Half of a spraying drone's rotors turn clockwise, seen from above, and each has two of these folding blades, pivoting 40 mm from the rotor's axis on a steel bush 13 mm in diameter. Between two washers, 21 mm across, 14 mm of height is left for the root, which must swing 110° either way past a hub 48 mm in diameter; the next rotor's axis is 1,410 mm away, and it has blades of the same reach. A blade lifts 55 N in the hover and up to 130 N, at speeds up to 2,500 rpm, in sun, dust and pesticide, and 240,000 are needed a year.

Reach comes first: two rotors share 1,410 mm, so a tip 646 mm from the pivot, 686 mm from the axis, leaves 38 mm between them. The chord grows to 92 mm near the root, and the pitch falls from 19° there to 7° at the tip, since the tip moves faster.

I mould the blade in PA6-GF30, with a parting that twists with the chord. At 2,500 rpm about 0.22 kg, centred some 0.285 m from the axis, pulls with 4.3 kN. The eye is 26 mm wide and 14 mm high, and beside its 13.2 mm hole 179 mm² remains, so the pull gives 24 MPa before bending. The narrow eye also clears the hub when folded.

The shank keeps the full 14 mm out to 30 mm from the pivot and then tapers into the aerofoil without a step, where bending would concentrate. So deep a shank would mould with voids, so five grooves, 2.8 mm wide, core it from below.

The model, in FreeCAD:

```python
"""Clockwise blade."""

import FreeCAD as App
import Part
from FreeCAD import Vector
from math import pi, tan

DEG = pi / 180
ROTOR_D = 1372
BLADE_PIVOT = 40
BLADE_EYE_D = 26
BLADE_EYE_H = 14
BLADE_BUSH_D = 13
BLADE_NECK = 11
BLADE_BLEND = 85
BLADE_LAND, BLADE_CROWN = 0.8, 0.02  # the lands of the edges are crowned for draft, by a share of their height
BLADE_GROOVE_W = 2.8  # grooves, given by the ends of their floors, core the deep shank from below so that it moulds without voids
BLADE_GROOVES = [((5.5, 9, 3), (76, 13.5, 3)), ((11, 3, 2), (78, 5.5, 2)), ((11, -3, 2), (78, -2.5, 0)), ((5.5, -9, 3.5), (74, -11, -1.5)), ((30, -14.5, 2.5), (70, -20, -3.5))]
BLADE_ROWS = [(30, 16, -19, BLADE_EYE_H, 0), (52, 19, -27, 10, 6), (BLADE_BLEND, 22, -39, 6.6, 15), (135, 29, -58, 6.4, 19), (200, 29, -56, 6, 16),
              (300, 26, -47, 5.5, 13), (420, 21, -38, 4.5, 10.5), (540, 16, -30, 3.5, 8.5), (610, 12, -26, 2.8, 7.5), (ROTOR_D / 2 - BLADE_PIVOT, 3, -23, 2, 7)]
UP = Vector(0, 0, 1)


def blade_section(x, lead, trail, thick, pitch):
    """An aerofoil with a land on both edges; toward the eye the lands grow into the flanks of the shank."""
    stations, shank = (0, 0.03, 0.12, 0.3, 0.55, 0.8, 1), BLADE_ROWS[0][0]
    land = BLADE_LAND + (thick - BLADE_LAND) * min(max(BLADE_BLEND - x, 0) / (BLADE_BLEND - shank), 1) ** 3
    fullness = [f ** min(max(x - 15, 0) / 120, 1) for f in (0, 0.42, 0.8, 1, 0.82, 0.42, 0)]
    upper, crown = 0.5 + min(x - shank, 100) / 300, BLADE_CROWN * land

    def over_chord(y, z):
        return Vector(x, y, y * tan(pitch * DEG) + z)

    def skin(share, z):
        return [over_chord(lead - crown + (trail - lead + 2 * crown) * t, z + share * (thick - land) * f) for t, f in zip(stations, fullness)]

    back, belly = skin(upper, land / 2), skin(upper - 1, -land / 2)
    edges = []
    for side in (back, belly):
        curve = Part.BSplineCurve()
        curve.interpolate(Points=side, Parameters=[t**0.75 for t in stations])
        edges.append(curve.toShape())
    return Part.Wire([edges[0], Part.Arc(back[-1], over_chord(trail, 0), belly[-1]).toShape(),
                      edges[1], Part.Arc(belly[0], over_chord(lead, 0), back[0]).toShape()])


def loft(sections):
    return Part.makeLoft(sections, True, False, False, 8)


def flat_face(face):
    """A true plane within the outline of a level lofted face, facing outward."""
    plane = Part.Face(face.OuterWire)
    if plane.normalAt(0, 0).z * face.CenterOfMass.z < 0:
        plane.reverse()
    return plane


def blade_groove(start, end):
    start, end = Vector(*start), Vector(*end)
    run = Vector(end.x - start.x, end.y - start.y, 0)
    length, w = run.Length, BLADE_GROOVE_W
    z0, z1 = -BLADE_EYE_H / 2 - 1, BLADE_EYE_H / 2
    r0 = w / 2
    r1 = r0 - (z1 - z0) * tan(0.6 * DEG)

    # drafted slot along x
    profile = Part.makePolygon([Vector(0, -r0, z0), Vector(0, r0, z0), Vector(0, r1, z1), Vector(0, -r1, z1), Vector(0, -r0, z0)])
    bar = Part.Face(profile).extrude(Vector(length, 0, 0))
    ends = [Part.makeCone(r0, r1, z1 - z0, Vector(x, 0, z0), UP, 180).rotated(Vector(x, 0, 0), UP, turn)
            for x, turn in ((0, 90), (length, -90))]
    core = bar.multiFuse(ends).removeSplitter()

    # sloping floor
    rise = (end.z - start.z) / length * w
    low, high = Vector(-w, -w, start.z - rise), Vector(length + w, -w, end.z + rise)
    above = Part.makePolygon([low, high, Vector(length + w, -w, BLADE_EYE_H), Vector(-w, -w, BLADE_EYE_H), low])
    core = core.cut(Part.Face(above).extrude(Vector(0, 2 * w, 0)))
    floor = max(core.Faces, key=lambda face: face.CenterOfMass.z)
    core = core.makeFillet(1, floor.Edges)

    place = App.Placement(Vector(start.x, start.y, 0), App.Rotation(Vector(1, 0, 0), run))
    return core.transformed(place.toMatrix())


def make_blade():
    """Turns anticlockwise, seen from above. The shank keeps the eye's full height, and tapers into the aerofoil without a step."""
    r, h, (shank, lead, trail, *_) = BLADE_EYE_D / 2, BLADE_EYE_H / 2, BLADE_ROWS[0]
    flat = r - BLADE_CROWN * BLADE_EYE_H
    outline = Part.makePolygon([Vector(0, flat, h), Vector(0, 0, h), Vector(0, 0, -h), Vector(0, flat, -h)])
    crown = Part.Arc(Vector(0, flat, -h), Vector(0, r, 0), Vector(0, flat, h)).toShape()
    half = Part.Face(Part.Wire(outline.Edges + [crown]))
    eye = half.revolve(Vector(0, 0, 0), UP, 180)
    neck = half.extrude(Vector(BLADE_NECK, 0, 0))
    other_neck = neck.mirror(Vector(0, 0, 0), Vector(0, 1, 0))

    # a drafted flat on the eye's tail takes the gate
    x, z = 0.25 - r, 2 * h
    tail = Part.makePolygon([Vector(x, -r, 0), Vector(x + 0.01 * z, -r, z), Vector(-r - 1, -r, z),
                             Vector(-r - 1, -r, -z), Vector(x + 0.01 * z, -r, -z), Vector(x, -r, 0)])
    tail = Part.Face(tail).extrude(Vector(0, 2 * r, 0))

    root = loft([blade_section(BLADE_NECK + (shank - BLADE_NECK) * t, r + (lead - r) * t**2, -r + (trail + r) * t**2, BLADE_EYE_H, 0) for t in (0, 0.5, 1)])
    # the top and bottom of the shank are level with the eye
    root = Part.Solid(Part.Shell([flat_face(face) if abs(face.CenterOfMass.z) > h - 0.1 else face for face in root.Faces]))
    aerofoil = loft([blade_section(*row) for row in BLADE_ROWS])

    body = eye.multiFuse([neck, other_neck, root, aerofoil]).removeSplitter()
    body = body.cut(tail)
    for ends in BLADE_GROOVES:
        body = body.cut(blade_groove(*ends))
    return body.cut(Part.makeCylinder((BLADE_BUSH_D + 0.2) / 2, 2 * BLADE_EYE_H, Vector(0, 0, -BLADE_EYE_H)))


part = make_blade()

result = part.mirror(Vector(0, 0, 0), Vector(0, 1, 0))
Part.show(result)
```
